Needed: a clamp that holds the shin tube of a prosthetic leg and lets the fitter set toe-out with one hand tool.
- The frame ends in a round neck, 40 outside, over the 34 mm tube. The neck is slit 2 wide at the rear. It starts below a shoulder with a 1 mm root radius, and only its first 16 bear on the tube.
- Once tight, the tube may not turn under 30 Nm nor pull out under 1.2 kN.
- A rubber cover surrounds it, 23.2 from the axis at the sides and front and 29.5 behind.
- It is reached from the side when the cover is open. Rain and sweat get in.
- It is loosened and tightened many times.
- 1,000 a year.

With 23.2 mm of room round a 40 mm neck, the ring can only be about 3 thick, so it needs a strong alloy. I mill it from 7075 plate; the outline is a plain profile and needs no tooling. Hard anodising protects it.

The ring is 46 outside and uses the full 16 of height. Two lugs behind it, 16 across together and ending 29 from the axis, take one M5 screw close to the neck, at 24.5. Clearance is in one lug and thread in the other, with a spot face for the head.

At 4 Nm the screw pulls about 4 kN. That puts 83 MPa in the full ring and about 105 where the spot face cuts into it, and with friction of 0.15 the tube holds 0.15 × 2π × 4 kN × 17 mm = 64 Nm, twice the need, less what it takes to bend the neck.

The 2 mm slit lines up with the neck's. A 1 mm chamfer at the top of the bore clears the shoulder's root.

The model, in FreeCAD:

```python
"""Clamp collar."""

import math

import FreeCAD as App
import Part
from FreeCAD import Vector

FAR = 300  # reach of cuts that go right through
LUG_WIDTH = 16
SLIT = 2
NECK_D = 40
NECK_ROOT = 1
COLLAR_D, COLLAR_HEIGHT, COLLAR_BACK, COLLAR_SCREW_X = 46, 16, -29, -24.5
CLAMP_M, CLAMP_SPOT = 5, 10
LUG_FILLET, LUG_CORNER = 4.5, 1


def collar_outline():
    """The ring's disc with its lug, filleted where they meet and at the lug's corners."""
    r, half = COLLAR_D / 2, LUG_WIDTH / 2
    # centre of the fillet between lug and ring
    cy = half + LUG_FILLET
    cx = -math.sqrt((r + LUG_FILLET) ** 2 - cy ** 2)
    k = r / (r + LUG_FILLET)
    toward_ring = Vector(-cx, -cy, 0).normalize()
    middle = (toward_ring + Vector(0, -1, 0)).normalize()
    mid = Vector(cx, cy, 0) + middle * LUG_FILLET
    # centre of the rounded lug corner
    ex, ey = COLLAR_BACK + LUG_CORNER, half - LUG_CORNER
    d = LUG_CORNER * math.sqrt(0.5)

    curves = [
        Part.Arc(Vector(cx * k, -cy * k, 0), Vector(r, 0, 0), Vector(cx * k, cy * k, 0)),
        Part.Arc(Vector(cx * k, cy * k, 0), mid, Vector(cx, half, 0)),
        Part.LineSegment(Vector(cx, half, 0), Vector(ex, half, 0)),
        Part.Arc(Vector(ex, half, 0), Vector(ex - d, ey + d, 0), Vector(COLLAR_BACK, ey, 0)),
        Part.LineSegment(Vector(COLLAR_BACK, ey, 0), Vector(COLLAR_BACK, -ey, 0)),
        Part.Arc(Vector(COLLAR_BACK, -ey, 0), Vector(ex - d, -ey - d, 0), Vector(ex, -half, 0)),
        Part.LineSegment(Vector(ex, -half, 0), Vector(cx, -half, 0)),
        Part.Arc(Vector(cx, -half, 0), Vector(mid.x, -mid.y, 0), Vector(cx * k, -cy * k, 0)),
    ]
    return Part.Face(Part.Wire([c.toShape() for c in curves]))


def clamp_hole(shape, at):
    """Clearance in the near jaw of a slit lug, thread in the far one."""
    shape = shape.cut(Part.makeCylinder(CLAMP_M / 2, FAR, at, Vector(0, 1, 0)))
    return shape.cut(Part.makeCylinder((CLAMP_M + 0.5) / 2, FAR, at, Vector(0, -1, 0)))


COLLAR_SCREW = Vector(COLLAR_SCREW_X, 0, -COLLAR_HEIGHT / 2)

part = collar_outline().extrude(Vector(0, 0, -COLLAR_HEIGHT))
part = part.cut(Part.makeCylinder(NECK_D / 2, COLLAR_HEIGHT, Vector(0, 0, -COLLAR_HEIGHT)))
part = part.cut(Part.makeCone(NECK_D / 2, NECK_D / 2 + NECK_ROOT, NECK_ROOT, Vector(0, 0, -NECK_ROOT)))

part = clamp_hole(part, COLLAR_SCREW)
spot = COLLAR_SCREW + Vector(0, -LUG_WIDTH / 2, 0)
part = part.cut(Part.makeCylinder(CLAMP_SPOT / 2, FAR, spot, Vector(0, -1, 0)))
part = part.removeSplitter()

part = part.cut(Part.makeBox(FAR, SLIT, COLLAR_HEIGHT, Vector(-FAR, -SLIT / 2, -COLLAR_HEIGHT)))

result = part
Part.show(result)
```
